When a robot arm has been calibrated, the fitter scribes its zero lines where they can be found again years later. The castings are painted, so each line needs a small bare plate of its own.

There are four places on every arm, which makes 160 plates a year. Each offers a flat at least 74 mm long and 22 mm wide, with two M4 threads on its long centre line, 20 mm either side of the middle. The threads are 9 mm deep.

Leave at least 25 mm of plain face between the screws for the line, and let a straightedge lie across the whole plate. Coolant and chips reach it daily, and people wipe it by hand. It carries no load.

A scribed line must stay readable under coolant without paint, so the plate is stainless 304. It is a flat shape, so I cut it by laser; tumbling then takes off the burr that a wiping hand would find.

At 72 × 20 mm it stays 1 mm inside the smallest flat all round. Corners of 9.5 mm radius make the ends almost half round, so there is nothing to snag a cloth.

The screw heads must lie flush for the straightedge. An M4 countersink is 9 mm across and 2.2 mm deep. In 4 mm sheet, 1.8 mm of metal remains under it. Between the two countersinks 31 mm of plain face is left for the line.

The model, in OpenSCAD:

```openscad
// Mark plate.

$fn = 96;

thread = 4;
clearance = 4.5;
sunk_head = 2.24;  // ISO 10642: head over thread

length = 72;
width = 20;
radius = 9.5;
screw_x = 20;
pad_t = 4;

eps = 0.5;

module pad_blank() {
    linear_extrude(pad_t)
        offset(r = radius)
            offset(delta = -radius)
                square([length, width], center = true);
}

// A countersunk clearance hole, going down from z = 0.
module countersunk_hole(d, depth, sink) {
    r = d / 2;
    rotate_extrude()
        polygon([
            [0, eps],
            [0, -depth],
            [r, -depth],
            [r, r - sink / 2],
            [sink / 2, 0],
            [sink / 2, eps]
        ]);
}

difference() {
    pad_blank();
    for (x = [-screw_x, screw_x])
        translate([x, 0, pad_t])
            countersunk_hole(clearance, pad_t + 1, sunk_head * thread);
}
```
